- Job: the frame of a waterproof hobby servo. It carries the motor and potentiometer below and the gears above.
- Datum: middle of the servo's base, z up. Covers meet it at z = 6 and z = 26.4, each on a 0.7 mm O-ring cord. The top cover must be located sideways.
- Output bearing, 10 x 2.5 mm: x = 10, z = 20.5 to 23, up to 120 N.
- Centre pin: x = -1, in a 3.04 x 2 mm bush with its top at 23.3. End pin, 1.99 mm: x = -10.15, foot at 26.7; a wheel with an 8 mm hollow turns round its support from z = 24.9 up and rests on it at 28.7.
- Motor, 16 mm: x = -9.7, face at 20.7, boss 5 x 1 mm, two M1.6 screws at y = ±5.5. Its 3.5 mm pinion reaches 24.9 and meets a 15 mm wheel on the centre pin at z = 23.4 to 24.5.
- Potentiometer, 13 x 4.5 mm: x = 10, top at 19.6, screw at x = 1.3.
- Board, 16.6 mm wide: x = -1.3 to 18.3, pressed up to z = 9.8.
- Four 1.6 mm screws pass at (±17.25, ±7.25).
- Fits a 42 x 21 mm opening. 60,000 a year.

Every gear centre depends on this part, yet 60,000 a year calls for moulding. I use PA6-GF30, stiff for its weight, and hold the seats in position zones of 0.10 to 0.12 mm.

A 1.2 mm deck splits the case into a motor bay and a gear bay. The end pin sits almost over the motor shaft, so it needs a tower, 7.1 mm across at the foot, with a 2 mm deep socket on top. The tower is hollow for the pinion and cut away from top to foot on the wheel's side, so the wheel reaches the pinion and can drop straight in.

The motor's pilot is a 5.04 mm hole that runs on up into the tower. The bearing seat is 0.02 mm tight, and ribs tie its housing to the walls.

Two 1.4 mm dowels locate the top cover. The upper ring lies in a groove 0.95 wide and 0.5 deep; the lower has a rebate of the same depth. Ribs under the deck cradle the motor and seat the board. The walls have 0.5 degrees of draft.

The model, in FreeCAD:

```python
"""Middle case."""

import math

import FreeCAD as App
import Part
from FreeCAD import Vector

CASE_L, CASE_W, CASE_R = 40.2, 20.2, 1.2  # at the upper seam; the draft makes it 40 x 20 at half height
DRAFT = 0.5
LOWER_SEAM = 6
UPPER_SEAM = 26.4
WALL = 1.3
RIB = 1
PLAY = 0.1
DECK_UNDER = 20.7
DECK_TOP = 21.9
SCREW_X = 17.25
SCREW_Y = 7.25
SCREW_HOLE, SCREW_PILOT, SCREW_POST = 1.7, 1.3, 3.8
PEG_X, PEG_Y, PEG_D, PEG_H = 3.6, 7.9, 1.4, 2  # two dowels of the middle case locate the top cover
RING_GAP = 0.5
SKIRT = 0.45
LIP_INSET = WALL + PLAY
LIP_T = 0.8
SHIFT = 0.4
MOTOR_PINION, FIRST_WHEEL = (0.3, 9, 0.35), (0.3, 49, -0.5)
FIRST_PINION, SECOND_WHEEL = (0.3, 12, 0.35), (0.3, 49, -SHIFT)
THIRD_PINION, OUTPUT_WHEEL = (0.5, 11, 0.3), (0.5, 33, -SHIFT)
TOPPED = {MOTOR_PINION: 0.01}  # turned under size, so that the tips keep a land


def centres(pinion, wheel):
    return pinion[0] * (pinion[1] + wheel[1]) / 2


def tip_d(gear):
    module, teeth, shift = gear
    return module * (teeth + 2 + 2 * shift) - TOPPED.get(gear, 0)


OUTPUT_X = 10
CENTRE_X = OUTPUT_X - centres(THIRD_PINION, OUTPUT_WHEEL)
END_X = CENTRE_X - centres(FIRST_PINION, SECOND_WHEEL)
MOTOR_X = CENTRE_X - centres(MOTOR_PINION, FIRST_WHEEL)
THRUST_GAP = 0.05
FIRST_Z = 23.4
SECOND_Z = 24.9
HAT_H = 5.6
HAT_TOP = 1.7
HUB_PROUD = 0.05
PIN_BORE = 2
BUSH_D, BUSH_L, BUSH_BOSS, BUSH_PROUD = 3, 2, 5.4, 0.2
TOWER_D, TOWER_WINDOW, TOWER_SOCKET = 7.1, 25.9, 26.7
LEAD_IN, EDGE = 0.2, 0.1
FIRST_FOOT = FIRST_Z - HUB_PROUD
SECOND_FOOT = SECOND_Z + HAT_H - HAT_TOP - HUB_PROUD
TOWER_TOP = SECOND_FOOT - THRUST_GAP
LOWER_BUSH_Z = FIRST_FOOT - THRUST_GAP - BUSH_L
BEARING = (6, 10, 2.5)
LOWER_BEARING_Z = 20.5
SEAT_FIT = 0.02
RING_SHOULDER_D = 9
HOUSING_D = 12.2
LOWER_SHOULDER_Z = LOWER_BEARING_Z + BEARING[2]
MOTOR_BOSS = 5
MOTOR_SCREW = 1.6
MOTOR_SCREW_Y = 5.5
POT_D = 13
POT_H = 4.5
POT_Z, POT_FIT, POT_SEAT_H = 19.6, 0.1, 2
POT_EAR_X = -8.7
POT_EAR_T = 0.7
POT_SCREW_L = 5
BOARD_Z = 8.8
BOARD_T = 1
BOARD_FROM = -1.3
BOARD_W = 16.6
BOARD_SEATS, BOARD_SEAT_GRIP, PARTITION_GAP = (1, 14), 0.6, 8.4
SLOPE = math.tan(math.radians(DRAFT))
CORNERS = [(sx * SCREW_X, sy * SCREW_Y) for sx in (-1, 1) for sy in (-1, 1)]
MOTOR_SCREWS = [(MOTOR_X, side * MOTOR_SCREW_Y) for side in (-1, 1)]
PEGS = [(PEG_X, side * PEG_Y) for side in (-1, 1)]


def rim(z, inset=0):
    """Length, width and corner radius of the case at height z, or of a line inset from it, which rounds the screws."""
    inset_all = inset + SLOPE * abs(z - UPPER_SEAM)
    width = CASE_W - 2 * inset_all
    return CASE_L - 2 * inset_all, width, width / 2 - SCREW_Y if inset else CASE_R


def rounded(length, width, radius, z):
    """Outline of a rounded rectangle about the z axis."""
    corners = []
    for i, (sx, sy) in enumerate([(1, 1), (-1, 1), (-1, -1), (1, -1)]):
        centre = Vector(sx * (length / 2 - radius), sy * (width / 2 - radius), z)
        angles = [math.radians(90 * i + a) for a in (0, 45, 90)]
        corners.append([centre + Vector(radius * math.cos(a), radius * math.sin(a), 0) for a in angles])
    edges = []
    for i, corner in enumerate(corners):
        edges.append(Part.Arc(*corner).toShape())
        edges.append(Part.LineSegment(corner[2], corners[(i + 1) % 4][0]).toShape())
    return Part.Wire(edges)


def plate(length, width, radius, z, height):
    """A rounded block with upright sides."""
    return Part.Face(rounded(length, width, radius, z)).extrude(Vector(0, 0, height))


def tapered(length, width, radius, z, height):
    """A rounded block that narrows from z on, upwards or downwards."""
    inset = SLOPE * abs(height)
    end = rounded(length - 2 * inset, width - 2 * inset, radius - inset, z + height)
    return Part.makeLoft([rounded(length, width, radius, z), end], True, True)


def hanging_rib(x, y, length, width, foot):
    """A rib under the deck, centred on x and y, that narrows down to its foot."""
    outlines = []
    for z in (DECK_UNDER, foot):
        inset = SLOPE * (DECK_UNDER - z)
        dx, dy = length / 2 - inset, width / 2 - inset
        outlines.append(Part.makePolygon([
            Vector(x - dx, y - dy, z),
            Vector(x + dx, y - dy, z),
            Vector(x + dx, y + dy, z),
            Vector(x - dx, y + dy, z),
            Vector(x - dx, y - dy, z),
        ]))
    return Part.makeLoft(outlines, True, True)


def drafted(radius, height):
    """A cored hole that narrows from its mouth at z = 0 to that radius."""
    return Part.makeCone(radius + SLOPE * height, radius, height)


def pin_tower():
    """Carries the end pin above the motor pinion. It is hollowed from top to foot, so that the first wheel drops straight past it."""
    height = TOWER_TOP - DECK_TOP
    wheel = tip_d(FIRST_WHEEL) / 2 + PLAY
    tower = Part.makeCone(TOWER_D / 2, TOWER_D / 2 - SLOPE * height, height, Vector(MOTOR_X, 0, DECK_TOP))
    return tower.cut(Part.makeCone(wheel, wheel + SLOPE * height, height, Vector(CENTRE_X, 0, DECK_TOP)))


def pinion_room():
    """The motor's pilot in the deck, which runs on up into the tower."""
    height, pilot = TOWER_WINDOW - DECK_UNDER, MOTOR_BOSS / 2 + 0.02
    return Part.makeCone(pilot, pilot - SLOPE * height, height, Vector(MOTOR_X, 0, DECK_UNDER))


board_top, housing_top = BOARD_Z + BOARD_T, LOWER_SHOULDER_Z - BUSH_PROUD
seat, bush_boss_top = (BEARING[1] - SEAT_FIT) / 2, LOWER_BUSH_Z + BUSH_L - BUSH_PROUD
case = tapered(*rim(UPPER_SEAM), UPPER_SEAM, LOWER_SEAM - UPPER_SEAM)

# groove of the upper ring, and the gear bay
groove = plate(*rim(UPPER_SEAM, SKIRT), UPPER_SEAM, -RING_GAP)
groove = groove.cut(plate(*rim(UPPER_SEAM, LIP_INSET), UPPER_SEAM, -RING_GAP))
case = case.cut(groove)

depth = UPPER_SEAM - DECK_TOP
spread = SLOPE * depth
bay = tapered(*rim(UPPER_SEAM, LIP_INSET + LIP_T), UPPER_SEAM, -depth)
post_w = SCREW_POST + RIB + 2 * spread
post = tapered(post_w, post_w, SCREW_POST / 2 + spread, DECK_TOP, depth)
for sx in (-1, 1):
    for sy in (-1, 1):
        bay = bay.cut(post.translated(Vector(sx * (SCREW_X + RIB / 2), sy * (SCREW_Y + RIB / 2), 0)))
peg_foot = PEG_D / 2 + 3 * EDGE
for x, y in PEGS:
    bay = bay.cut(Part.makeCone(peg_foot + spread, peg_foot, depth, Vector(x, y, DECK_TOP)))
case = case.cut(bay)

# dowels
bevel = LEAD_IN + EDGE
for x, y in PEGS:
    peg = Part.makeCylinder(PEG_D / 2, PEG_H - bevel, Vector(x, y, UPPER_SEAM))
    peg = peg.fuse(Part.makeCone(PEG_D / 2, PEG_D / 2 - bevel, bevel, Vector(x, y, UPPER_SEAM + PEG_H - bevel)))
    case = case.fuse(peg)

# motor bay and the rebate of the lower ring
case = case.cut(tapered(*rim(LOWER_SEAM, WALL), LOWER_SEAM, DECK_UNDER - LOWER_SEAM))
case = case.cut(plate(*rim(LOWER_SEAM, SKIRT), LOWER_SEAM, RING_GAP))

# on the deck: the lower bearing's housing, tied to the walls and to the centre pin's boss; the tower
height = housing_top - DECK_TOP
tie_w = CASE_W - 2 * WALL
case = case.fuse(Part.makeCylinder(HOUSING_D / 2, height, Vector(OUTPUT_X, 0, DECK_TOP)))
case = case.fuse(Part.makeBox(RIB, tie_w, height, Vector(OUTPUT_X - RIB / 2, -tie_w / 2, DECK_TOP)))
case = case.fuse(Part.makeBox(CASE_L / 2 - WALL - CENTRE_X, RIB, height, Vector(CENTRE_X, -RIB / 2, DECK_TOP)))
case = case.fuse(Part.makeCylinder(BUSH_BOSS / 2, bush_boss_top - DECK_TOP, Vector(CENTRE_X, 0, DECK_TOP)))
case = case.removeSplitter()
case = case.cut(Part.makeCylinder(BUSH_D / 2, BUSH_L - BUSH_PROUD, Vector(CENTRE_X, 0, LOWER_BUSH_Z)))
case = case.cut(Part.makeCone(BUSH_D / 2, BUSH_D / 2 + LEAD_IN, LEAD_IN, Vector(CENTRE_X, 0, bush_boss_top - LEAD_IN)))
case = case.fuse(pin_tower())
case = case.cut(pinion_room())
case = case.cut(Part.makeCylinder(PIN_BORE / 2, TOWER_TOP - TOWER_SOCKET, Vector(END_X, 0, TOWER_SOCKET)))

# under the deck: the potentiometer's seat and screw post
pot_r = (POT_D + POT_FIT) / 2
pot_foot = POT_Z - POT_SEAT_H
case = case.fuse(Part.makeCone(pot_r + RIB, pot_r + RIB + EDGE, DECK_UNDER - pot_foot, Vector(OUTPUT_X, 0, pot_foot)))
height = DECK_UNDER - POT_Z + POT_H
ear = Vector(OUTPUT_X + POT_EAR_X, 0, POT_Z - POT_H)
case = case.fuse(Part.makeCone(SCREW_POST / 2, SCREW_POST / 2 + SLOPE * height, height, ear))
case = case.removeSplitter()
case = case.cut(Part.makeCylinder(pot_r, POT_SEAT_H, Vector(OUTPUT_X, 0, pot_foot)))
case = case.cut(Part.makeCone(pot_r + LEAD_IN, pot_r, LEAD_IN, Vector(OUTPUT_X, 0, pot_foot)))
case = case.cut(drafted(SCREW_PILOT / 2, POT_SCREW_L - POT_EAR_T + 0.6).translated(ear))

# the lower bearing's seat, in the plane of the deck
case = case.cut(Part.makeCylinder(seat, housing_top - LOWER_BEARING_Z, Vector(OUTPUT_X, 0, LOWER_BEARING_Z)))
case = case.cut(Part.makeCone(seat, seat + LEAD_IN, LEAD_IN, Vector(OUTPUT_X, 0, housing_top - LEAD_IN)))
case = case.cut(Part.makeCylinder(RING_SHOULDER_D / 2, housing_top - POT_Z, Vector(OUTPUT_X, 0, POT_Z)))

# ribs that cradle the motor and guide the board in, and four seats for the board
side = rim(BOARD_Z)[1] / 2 - WALL / 2
for way in (-1, 1):
    case = case.fuse(hanging_rib(
        BOARD_FROM - 2 * PLAY - RIB / 2,
        way * (side + PARTITION_GAP / 2) / 2,
        RIB + EDGE,
        side - PARTITION_GAP / 2,
        BOARD_Z - RIB,
    ))
x, y, z = BOARD_FROM - PLAY, BOARD_W / 2 + PLAY, BOARD_Z - RIB
guide = Part.makePolygon([
    Vector(x - RIB / 2 - PLAY, -y, z),
    Vector(x, -y, z),
    Vector(x, -y, z + RIB),
    Vector(x - RIB / 2 - PLAY, -y, z),
])
case = case.cut(Part.Face(guide).extrude(Vector(0, 2 * y, 0)))
inner = BOARD_W / 2 - BOARD_SEAT_GRIP - EDGE
for x in BOARD_SEATS:
    for way in (-1, 1):
        case = case.fuse(hanging_rib(x, way * (side + inner) / 2, RIB + EDGE, side - inner, board_top))
case = case.removeSplitter()

# screw holes through the deck
for x, y in CORNERS:
    case = case.cut(drafted(SCREW_HOLE / 2, UPPER_SEAM - DECK_UNDER).translated(Vector(x, y, DECK_UNDER)))
for x, y in MOTOR_SCREWS:
    case = case.cut(Part.makeCylinder(MOTOR_SCREW / 2 + EDGE, DECK_TOP - DECK_UNDER, Vector(x, y, DECK_UNDER)))

result = case.removeSplitter()
Part.show(result)
```
